- Job: joins an antenna's thin tube to its foot, so that the mast can be unscrewed. Heights are from the surface the foot stands on.
- Foot: aluminium, female M10 x 1 from z = 13 to 23, with a flat face 14 across at z = 23.
- Tube: aluminium, 8 outside and 5 inside; its lower end stands at z = 44.
- A heat-shrink sleeve covers the joint from z = 41 upward.
- An antenna lead with a 3.6 plug is threaded through.
- Load: a 20 N knock at z = 247, from any side.
- Salt spray.
- Yearly need: 80, two for each boat.

The thread's root is the thin place, so it is checked first. The relief behind the thread is 8.4 across with a 5 bore. At z = 21 the knock bends it by 20 x 226 = 4,520 N mm, and 4,520 / 51 = 89 MPa. Stainless 316 carries that with more than twice in hand, and stands salt without a coating. It is turned from bar, its two flats are milled, and it is passivated.

The thread is 6 long. The relief lets the 14 shoulder pull down flat on the foot, so the face takes much of the bending. Were the ferrule round all over, a spanner could neither pull it down hard nor unscrew the mast. So the shoulder has two opposite flats, 12 across, from z = 27 to 37, clear of the sleeve.

Above the shoulder, a neck of 11 holds the tube in a socket 15 deep. The socket is 8.1 across, which leaves 0.05 all round for adhesive. The neck's end at z = 59 gives the sleeve a step to shrink over. The 5 bore matches the tube's, so the plug meets no ledge on its way through.

The model, in CadQuery:

```python
"""Aerial ferrule."""

import cadquery as cq

STALK_D = 8
STALK_FROM = 44
# (diameter, z, chamfer) outside, (diameter, z) inside, with z rising
FERRULE_OUT = [(10, 15, 0.7), (10, 23, 0), (14, 23, 0.3), (14, 41, 1), (11, 41, 0), (11, 59, 0.6)]
FERRULE_IN = [(5, 15), (5, STALK_FROM), (STALK_D + 0.1, STALK_FROM), (STALK_D + 0.1, 59)]
FERRULE_RELIEF = (8.4, 21, 2, 11)  # diameter of the floor, start, width, diameter of the mouth
FERRULE_FLATS = (12, 27, 37)  # for a spanner: across, and the heights of their ends

outside = [(d / 2, z) for d, z, _ in FERRULE_OUT]
inside = [(d / 2, z) for d, z in FERRULE_IN]
piece = (
    cq.Workplane("XZ")
    .polyline(outside + inside[::-1])
    .close()
    .revolve(360, (0, 0), (0, 1))
)

for d, z, edge in FERRULE_OUT:
    if edge:
        piece = (
            piece.edges("%CIRCLE")
            .filter(lambda e: abs(e.radius() - d / 2) < 0.01 and abs(e.Center().z - z) < 0.01)
            .chamfer(edge)
        )

floor, start, width, mouth = FERRULE_RELIEF
relief = (
    cq.Workplane("XY", origin=(0, 0, start))
    .circle(mouth / 2)
    .circle(floor / 2)
    .extrude(width)
)
piece = piece.cut(relief)

across, low, high = FERRULE_FLATS
flats = (
    cq.Workplane("XY", origin=(0, 0, low))
    .rarray(across + 4, 1, 2, 1)
    .rect(4, 20)
    .extrude(high - low)
)
piece = piece.cut(flats)

result = piece
```
